Inside a robot's hollow wrist, a cross shaft turns the tool flange through a right-angle bevel pair. Distances are in mm along the shaft from the point where the two axes meet.
- Mate: a 45-tooth straight bevel gear, module 2, 9 mm face, on the flange. Flange to shaft ratio 45 to 33.
- Two taper roller bearings, 25 bore: inner rings from 51 to 66 and from 76 to 91, back to back. A spacer between the inner rings is matched to set the preload, and a 0.5 mm shim lies between the second ring and the driving gear.
- A driving gear, 22 bore with a 6 mm keyway, occupies 91.5 to 107.5 and is drawn off for service.
- Room for the toothed end: a 72 mm bore, closed at 35.
- Peak torque 51 N m at 125 rpm, in oil.
- One per robot, 1,500 robots a year.

A separate bevel gear would need its own key and screw in the 16 mm between the bore's floor and the first bearing. I make teeth and shaft in one piece of 16MnCr5, turned, with the teeth milled, hardened and lapped with their mate.

Thirty-three teeth of module 2 give a 66 mm pitch circle. With shortened tips the head is 68.6 mm across and ends 37 mm from the crossing point, so it clears the bore by 1.7 mm all round and the floor by about 2.

A 32 mm collar behind the head is the shoulder for the first inner ring, which is pressed on 25.01 mm. The second slides on 24.99, to let the preload be set. The driving gear is drawn onto a 22.02 mm keyed stub. The stub stops at 107 mm, half a millimetre inside the gear, so a washer and M8 end screw pull the whole stack tight. Torsion in the plain stub is 51 N m/2,090 mm³, about 25 MPa.

The part in FreeCAD (millimetres):

```python
"""Bevel pinion. The two axes meet at the origin, and the shaft runs from there toward -Z."""

import math
import FreeCAD as App
import Part
from FreeCAD import Vector

LEAD = 0.5
BACKLASH = 0.05
LAPPED_PLAY = 0.02
PUSH = 0.01
K5 = 0.01
PRESS = 0.02
PITCH = {3: 0.5, 4: 0.7, 5: 0.8, 6: 1, 8: 1.25, 10: 1.5, 12: 1.75}
DRILL_POINT, PRESSURE_ANGLE = 140, math.radians(20)
KEY = {24: (8, 3), 22: (6, 2.5), 19: (6, 2.5), 17: (5, 2), 12: (4, 1.5), 11: (4, 1.5)}  # DIN 6885 key on a shaft: width, height above the shaft
B32005_BORE, B32005_CONE = 25, 15
BEVEL_MODULE = 2
BEVEL_FACE = 9
BEVEL_PINION = 33, 45  # teeth of the pinion and of its mate
IDLER_SHOULDER, HUB_END = 51, 91
J6_HUB = 107.5
STUB_D, STUB_START, STUB_END, STUB_KEY = 22, 0.5 - HUB_END, 0.5 - J6_HUB, 14
END_SCREW = 8
IDLER_COLLAR = 32


def stepped(start, *steps, lead=LEAD):
    """Points (r, z) of a stepped shaft from (diameter, end) pairs, with a lead-in on each edge that stands out."""
    points = []
    for k, (d, end) in enumerate(steps):
        proud = [not 0 <= n < len(steps) or d - steps[n][0] > 2 * lead for n in (k - 1, k + 1)]
        points += [(d / 2 - lead, start), (d / 2, start + lead)] if proud[0] else [(d / 2, start)]
        points += [(d / 2, end - lead), (d / 2 - lead, end)] if proud[1] else [(d / 2, end)]
        start = end
    return points


def spun(profile):
    """Revolves a profile of (radius, place along the axis) about Z."""
    points = [Vector(r, 0, z) for r, z in profile]
    face = Part.Face(Part.makePolygon(points + points[:1]))
    solid = face.revolve(Vector(0, 0, 0), Vector(0, 0, 1), 360)
    if solid.Volume < 0:
        solid.reverse()
    return solid


def half_tooth(module, count, r):
    """Half the angle that an involute tooth spans at radius r."""
    pitch = module * count / 2
    slope = math.acos(min(pitch * math.cos(PRESSURE_ANGLE) / r, 1))
    thickness = module * math.pi / 2 - module * BACKLASH / 2
    return thickness / 2 / pitch + math.tan(PRESSURE_ANGLE) - PRESSURE_ANGLE - math.tan(slope) + slope


def bevel_point(bevel, back, height, across=0):
    """A point of a bevel gear with its apex at the origin: so far back from the heel, above the pitch cone and across."""
    cone, length = math.atan2(*bevel), BEVEL_MODULE * math.hypot(*bevel) / 2
    f = 1 - back / length
    return f * (length * math.sin(cone) + height * math.cos(cone)), f * across, f * (height * math.sin(cone) - length * math.cos(cone))


def bevel_gap(bevel):
    """Toe and heel sections of one gap of a straight bevel gear."""
    count, mate = bevel
    spur = count * math.hypot(*bevel) / mate
    pitch = BEVEL_MODULE * spur / 2
    thinning = (LAPPED_PLAY - BACKLASH * BEVEL_MODULE) / 4
    flank = []
    for k in (0.9, 0.5, 0, -0.4, -0.8):
        h = BEVEL_MODULE * k
        flank.append((h, (pitch + h) * (math.pi / spur - half_tooth(BEVEL_MODULE, spur, pitch + h)) + thinning))
    section = [*((h, -t) for h, t in flank), (-1.1 * BEVEL_MODULE, 0), *flank[::-1]]
    return [[Vector(*bevel_point(bevel, back, h, t)) for h, t in section] for back in (BEVEL_FACE + 6, -1)]


def bevel_rim(bevel):
    """The blank's outline from the foot of the back cone to the toe; the teeth are stub teeth."""
    return [(round(r, 2), round(z, 2)) for r, _, z in (bevel_point(bevel, back, BEVEL_MODULE * h) for back, h in ((0, -2.5), (0, 0.8), (BEVEL_FACE, 0.8)))]


def spline(points):
    curve = Part.BSplineCurve()
    curve.interpolate(points)
    return curve.toShape()


def gap_edges(section):
    """Flank, root and flank of a tooth gap."""
    root = len(section) // 2
    return [spline(section[:root]), Part.Arc(*section[root - 1:root + 2]).toShape(), spline(section[root + 1:])]


def gashed(blank, sections, count):
    wires = [Part.Wire([*gap_edges(s), Part.LineSegment(s[-1], s[0]).toShape()]) for s in sections]
    gap = Part.makeLoft(wires, True)
    return blank.cut([gap.rotated(Vector(0, 0, 0), Vector(0, 0, 1), k * 360 / count) for k in range(count)])


def key_seat():
    """The slot for a stub's key. It runs out at the end, where the washer closes it."""
    width, height = KEY[STUB_D]
    floor, top = STUB_D / 2 + height - width, STUB_D / 2 + 1.2
    inner = STUB_END + STUB_KEY
    slot = Part.makeBox(top - floor, width, STUB_KEY + width, Vector(floor, -width / 2, STUB_END - width))
    corners = [e for e in slot.Edges if e.BoundBox.XLength > 1 and abs(e.CenterOfMass.z - inner) < 0.01]
    return slot.makeFillet(width / 2 - 0.01, corners)


def end_screw(d, depth):
    """The tapped hole in the end of the stub, with its pilot drill going ahead of the tap."""
    drill, drilled = d - PITCH[d], depth + 2 * PITCH[d]
    tip = drill / 2 / math.tan(math.radians(DRILL_POINT / 2))
    profile = [(0, -1), (d / 2, -1), (d / 2, depth), (drill / 2, depth), (drill / 2, drilled), (0, drilled + tip)]
    return spun([(r, STUB_END + down) for r, down in profile])


rim = bevel_rim(BEVEL_PINION)
shaft = stepped(STUB_END,
                (STUB_D + PRESS, STUB_START),
                (B32005_BORE - PUSH, -IDLER_SHOULDER - B32005_CONE),
                (B32005_BORE + K5, -IDLER_SHOULDER),
                (IDLER_COLLAR, rim[0][1]))[:-2]
outer = [*shaft, (IDLER_COLLAR / 2, rim[0][1]), *rim]

pinion = spun([*outer, (0, outer[-1][1]), (0, outer[0][1])])
pinion = pinion.cut(end_screw(END_SCREW, 3 * END_SCREW))
pinion = pinion.cut(key_seat())
pinion = gashed(pinion, bevel_gap(BEVEL_PINION), BEVEL_PINION[0])

result = pinion
Part.show(result)
```
